Inside a spray gun, this part carries the trigger's push through a seal to a ball valve. From the trigger's face at rest, a 3 mm guide bore runs from 6 to 29.8 mm, an O-ring of 2.8 x 1.5 mm follows directly, and the 7 mm ball's near side stands at 38.2 mm, behind a 4.5 mm passage through which 10 L/min must flow round the part once the ball lifts. The trigger travels 2.7 mm, opening takes up to 450 N, and water at up to 265 bar surrounds the ball end once the valve is open; the gun is used wet, and 20,000 are made a year.

The ball must shut fully when the trigger is released, so I make the pin 37.7 mm long and leave about 0.5 mm before it touches. The remaining 2.2 mm of travel lifts the ball.

The shank is 2.96 mm, a sliding fit in the guide. It keeps that size up to 32.5 mm, so the O-ring always rides on the full diameter, at rest and pulled. Beyond it the pin tapers to a 2 mm tip, which leaves 12.8 mm² of the 4.5 mm passage open for water. At 450 N the tip carries 143 MPa, which 304 stainless bears, and the thin part is too short to buckle.

A 5 mm head, 1.6 mm thick, spreads the push on the trigger and stops the pin from sliding through. Head and tip are formed cold from wire, which wastes almost nothing, and the shank is then ground centreless for the seal.

The model, in FreeCAD:

```python
"""Gun pin."""

import FreeCAD as App
import Part
from FreeCAD import Vector

PIN_D, PIN_HEAD = 2.96, 1.6

# the pin's outside, as (diameter, z) points
OUTSIDE = [(4.2, 0), (5, 0.4), (5, PIN_HEAD), (PIN_D, PIN_HEAD), (PIN_D, 32.5), (2, 34), (2, 37.7)]

points = [Vector(0, 0, 0), *[Vector(d / 2, 0, z) for d, z in OUTSIDE], Vector(0, 0, OUTSIDE[-1][1])]
profile = Part.Face(Part.makePolygon(points + points[:1]))
result = profile.revolve(Vector(0, 0, 0), Vector(0, 0, 1), 360)

Part.show(result)
```
